Two blue lamps on a drone's circuit board must show as lit strips on its front shoulders, so that the pilot can tell nose from tail. Please design the piece that brings the light up; one shape serves both sides, 100,000 a year.

Work in an upright plane along the shoulder: s forward, z up from the floor, in mm. The shoulder's surface falls forward, z = 31.0 - 0.56 s. Its slot is 8.8 long, from s -4.4 to 4.4, and 1.92 wide. Below the surface the frame will be cored to follow your sides. The lamp's top is at z 21.7 and it spans s -0.2 to 1.4; leave it some air. The strip is seen from ahead and above, indoors and in daylight. The piece will be glued into the frame. No load beyond a finger's touch.

Clear polycarbonate, injection moulded as a flat plate 1.8 mm thick, fits the slot with 0.06 mm at each side. Its faces are plain, so the mould can be polished, all but the lit face.

The foot is 2.4 mm long and ends at z 22.1, 0.4 mm above the lamp. From there the plate widens to 7 mm below the head. Light entering polycarbonate leans at most 39° from upright. The end walls lean 16° and 21°, so such rays strike them at a shallow angle and are reflected back inside. At the top, an upright ray meets the 29° slope below the critical angle of 39° and gets out. But through a clear top it leaves leaning 22° to the rear, and the most forward direct ray leaves only about 28° ahead of upright, so that the strip looks dark from farther ahead. The lit face is therefore matt, so that it scatters the light: spark-eroded in the mould to about Ra 2 µm, with 2° of draft across its 1.8 mm.

The head is 8.6 mm long, which leaves 0.1 mm at each end of the slot. It overhangs the body by 0.8 mm at both ends, and these shoulders set the height: the middle of the lit face stands 0.1 mm above the frame. The draft puts one long edge of the face 0.04 mm higher and the other as much lower. The glue goes on these shoulders only, as on the walls below it would let light out into the frame.

The part in CadQuery (millimetres):

```python
"""Light pipe."""

from math import cos, radians
import cadquery as cq

SHOULDER = [(0, 46.2), (31, 28.3), (33.2, 25)]  # y, z
PIPE_AT, PIPE_ANGLE, PIPE_T, PIPE_L, PIPE_HEAD = (14.05, 26.3), 14, 1.8, 8.8, 1.0
PIPE_FOOT = (-0.4, 2.2)
PIPE_FOOT_Z = 22.1
PIPE_END_PLAY = 0.1
PIPE_LIT_DRAFT = 2  # of the lit face, which is spark-eroded matt; the other faces are polished
LIT_STOCK = 0.5  # left above the lit face until it is cut to its draft


def shoulder(y):
    (y0, z0), (y1, z1) = SHOULDER[:2]
    return z0 + (z1 - z0) * (y - y0) / (y1 - y0)


def top(s):
    return shoulder(PIPE_AT[1] + s * cos(radians(PIPE_ANGLE))) + 0.1


def pipe_outline(play=0, stock=0):
    """s, z of the light pipe's seat; with play at each end, of the pipe."""
    end = PIPE_L / 2 - play
    neck = end - 0.8
    return [
        (-end, top(-end) + stock),
        (-end, top(-end) - PIPE_HEAD),
        (-neck, top(-neck) - PIPE_HEAD),
        (-neck, top(-neck) - 2.5),
        (PIPE_FOOT[0] + play, PIPE_FOOT_Z),
        (PIPE_FOOT[1] - play, PIPE_FOOT_Z),
        (neck, top(neck) - 2),
        (neck, top(neck) - PIPE_HEAD),
        (end, top(end) - PIPE_HEAD),
        (end, top(end) + stock),
    ]


# the lit face follows the shoulder and is drafted about the pipe's middle plane
slope = top(1) - top(0)
lit_face = cq.Plane(
    origin=(0, 0, top(0)), xDir=(0, 1, slope), normal=(0, -slope, 1)
).rotated((PIPE_LIT_DRAFT, 0, 0))
above = cq.Workplane(lit_face).rect(2 * PIPE_L, 2 * PIPE_T).extrude(4 * LIT_STOCK)

pipe = (
    cq.Workplane("YZ")
    .polyline(pipe_outline(PIPE_END_PLAY, LIT_STOCK))
    .close()
    .extrude(PIPE_T / 2, both=True)
    .cut(above)
)

result = pipe
```
